Two round sockets, one for a lens and one for a camera, need a mounting plate in the side of a cast housing. Its recess is 30.6 x 49.2 mm with 5.3 mm corners, and 1.1 to 1.6 mm deep because the wall is drafted. From the recess's centre, M2.5 threads lie at (±9.5, ±19). The lens socket is at (0, 11.5), thread 11 mm, flange 15. The camera socket is at (0, -9.5), thread 14 mm, flange 19. Each thread has a flat on top, 0.7 mm deep, and a nut behind; the housing is open there over 15 and 18 mm. Plugs are pushed and pulled by hand, about 30 N, and must not turn the sockets. It is in view, indoors. We need 400 a year.

This is a flat plate with holes, so I laser-cut it from 5052 sheet, countersink it and paint it like the housing. At 1.52 mm it lies close to flush in the recess. A push presses it onto the housing, where the openings are at most 18 mm wide, so 30 N bends it very little. A pull is held by the four screws alone, 38 mm apart lengthwise, and 30 N then bends it by less than 0.1 mm.

The outline is 30 x 48.6 mm with 5 mm corners, which leaves a 0.3 mm seam all round for paint and casting tolerance.

The socket holes are D-shaped, 11.2 and 14.2 mm across, with 0.1 mm of play at the flat. The flat keeps a socket from turning when its nut is tightened or a plug is twisted, without a second part.

The M2.5 screws are countersunk to 4.7 mm. That takes 1 mm of the thickness. The heads stand up to 0.4 mm proud, because they have a short straight edge above the cone; to sink them flush would take 5.5 mm countersinks, which leave only 0.1 mm of sheet below. They pass the larger flange by 1.6 mm.

The model, in CadQuery:

```python
"""Housing panel."""

import math

import cadquery as cq

SHEET = 1.52                                     # the panel's thickness
CLEAR = {2: 2.2, 2.5: 2.7, 3: 3.4, 4: 4.5, 5: 5.5, 6: 6.6}
CSK = {2: 3.8, 2.5: 4.7, 4: 8.96, 5: 11.2}       # heads of ISO 7046 (M2, M2.5) and ISO 10642


def square(half_x, half_y, centre=(0, 0)):
    return [(centre[0] + a * half_x, centre[1] + b * half_y) for a, b in ((-1, -1), (1, -1), (1, 1), (-1, 1))]


LENS_SOCKET = (15, 1.5, 12.4, 5, 11, 12, 12)
CAMERA_SOCKET = (19, 1.5, 16, 6.3, 14, 13, 20)
THREAD_FLAT = 0.7                                # a flat on each connector's thread keeps it from turning in its panel
PANEL_W = 30
PANEL_H = 48.6
PANEL_R = 5
PANEL_SCREWS = square(9.5, 19)
LENS_AT, CAMERA_AT = (0, 11.5), (0, -9.5)


def d_hole(thread, play=0.1):
    """For a connector's thread, whose flat is on top."""
    radius = thread / 2 + play
    flat = radius - THREAD_FLAT
    half = math.sqrt(radius**2 - flat**2)
    return (
        cq.Workplane("XY")
        .moveTo(-half, flat)
        .threePointArc((0, -radius), (half, flat))
        .close()
        .extrude(SHEET)
    )


panel = cq.Workplane("XY").rect(PANEL_W, PANEL_H).extrude(SHEET).edges("|Z").fillet(PANEL_R)
for at, kind in ((LENS_AT, LENS_SOCKET), (CAMERA_AT, CAMERA_SOCKET)):
    panel = panel.cut(d_hole(kind[4]).translate((*at, 0)))
panel = (
    panel.faces(">Z")
    .workplane(origin=(0, 0, SHEET))
    .pushPoints(PANEL_SCREWS)
    .cskHole(CLEAR[2.5], CSK[2.5], 90)
)

result = panel
```
